Design the plate that carries the mains electrics at the back of a workstation's cabinet. Datum: x = 0 at the left leg's centre, z = 0 on the cabinet floor, depth from the legs' front faces.

- Legs, 40 mm wide, at x = 0 and 613; M4 threads at z = 86 and 606.
- Controller, 300 x 200 x 90 deep, 4 kg, centred at x = 408, z = 466. Its M4 threads, in the back, are at x = 278 and 538, z = 386 and 546.
- Power supply, 0.7 kg: M4 threads in the back at x = 288 and 438, z = 191 and 241.
- A guard is screwed on from the front with M4 at x = 227, z = 216 and 296.
- An earth stud with its cable lug projects from the right leg at z = 36.
- The right cover's inner face is at x = 661.5; a vertical tube, 100 mm in diameter and centred at x = 164, passes 8.5 mm in front of the legs.
- Liquid may drip from above. The plate needs its own M5 earth point.
- 40 a year.

The tube in front leaves 8.5 mm, so the plate is flat there: 2 mm sheet, with 6.5 mm to spare. It spans from the left leg's outer edge to 2.5 mm short of the right cover, 679 x 626 mm. Under 5 kg of equipment, 2 mm is ample, and it holds clinched nuts for the guard's two screws.

Dripping liquid is the real risk. I fold the top edge forward over the controller as a hood, 316 mm wide and 130 deep, which reaches 38 mm past its front. Controller and supply are screwed from behind through 4.5 mm holes; the leg holes are 5.2 to allow for a welded frame. A window at the lower right clears the leg's earth stud, and a 5 mm hole takes the plate's own. Galvanised sheet needs no paint, so the earth contact stays bare metal. It is laser cut and bent once.

The model, in OpenSCAD:

```openscad
// Backplate.
// The origin is on the ground under the workstation's front left corner, with y to the back and z up.
// The brief's datum (left leg's centre, legs' front faces, cabinet floor) lies at x = 1387, y = 1188.5, z = 114.

$fn = 96;

W = 2050;
D = 1230;
T = 1.5;  // covers and doors, bent at an inside radius of one thickness
CORNER = 95;
LOOSE_M4 = 5.2;  // lets a cover be set on the welded frame
MULLION = 96;
BAY = (W - 2 * CORNER - 2 * MULLION) / 3;
BAYS = [for (i = [0:2]) CORNER + BAY / 2 + i * (BAY + MULLION)];
MULLIONS = [for (i = [0:1]) BAYS[i] + (BAY + MULLION) / 2];
TUBE = 40;
INSET = 30;
HALF = TUBE / 2;
CASTOR_H = 60;
BOSS_H = 12;
PAIR = 36;
Z_FRAME = CASTOR_H + BOSS_H;
Z_FLOOR = Z_FRAME + TUBE;
Y_REAR = D - T - HALF;
LEGS = concat(INSET + HALF, [for (x = MULLIONS, s = [-1, 1]) x + s * PAIR], W - INSET - HALF);
LEG_HOLES = [200, 720];
FLOOR_T = 2;
Z_SHELF = Z_FLOOR + FLOOR_T;
SUPPLY_AT = [1750, 330];
CONTROLLER_AT = [1795, 580];
CONTROLLER = [300, 200, 90];
EARTH_AT = [1900, 220];
GUARD_XS = [1625, W - 4];
top = LEG_HOLES[1] + 20;
eps = 0.01;

function about(middle, span) = [middle - span / 2, middle + span / 2];

module block(xs, zs) {
    translate([xs[0], zs[0]])
        square([xs[1] - xs[0], zs[1] - zs[0]]);
}

module drill(xs, zs, d) {
    for (x = xs, z = zs)
        translate([x, z])
            circle(d = d);
}

// An edge folded square, from the outer corner of the bend: x along the leg, y down the wall.
module flange(length, depth, t) {
    linear_extrude(length, center = true)
        polygon(concat(
            [for (i = [0:24]) let (a = 180 + i * 90 / 24) 2 * t * [1 + cos(a), 1 + sin(a)]],
            [[depth, 0], [depth, t]],
            [for (i = [0:24]) let (a = 270 - i * 90 / 24) t * [2 + cos(a), 2 + sin(a)]],
            [[t, 2 * t + eps], [0, 2 * t + eps]]
        ));
}

module plate() {
    difference() {
        block([LEGS[4] - HALF, GUARD_XS[1]], [Z_SHELF, top]);
        block([LEGS[5] - 60, LEGS[5] + 15], [Z_SHELF + 15, Z_SHELF + 60]);  // the frame's earth stud
        // seat of the drip hood, with a relief at each end
        block(about(CONTROLLER_AT[0], CONTROLLER[0] + 16 + 4 * FLOOR_T), [top - 2 * FLOOR_T, top + eps]);

        drill([LEGS[4], LEGS[5]], LEG_HOLES, LOOSE_M4);
        drill(about(SUPPLY_AT[0], 150), about(SUPPLY_AT[1], 50), 4.5);
        drill(about(CONTROLLER_AT[0], 260), about(CONTROLLER_AT[1], 160), 4.5);
        drill([GUARD_XS[0] - 11], [330, 410], 5.4);  // sheet nuts of the guard
        drill([EARTH_AT[0]], [EARTH_AT[1]], 5);
    }
}

union() {
    translate([0, Y_REAR - HALF, 0])
        rotate([90, 0, 0])
            linear_extrude(FLOOR_T)
                plate();

    // drip hood
    translate([CONTROLLER_AT[0], Y_REAR - HALF, top])
        rotate([-90, 0, -90])
            flange(CONTROLLER[0] + 16, CONTROLLER[2] + 40, FLOOR_T);
}
```
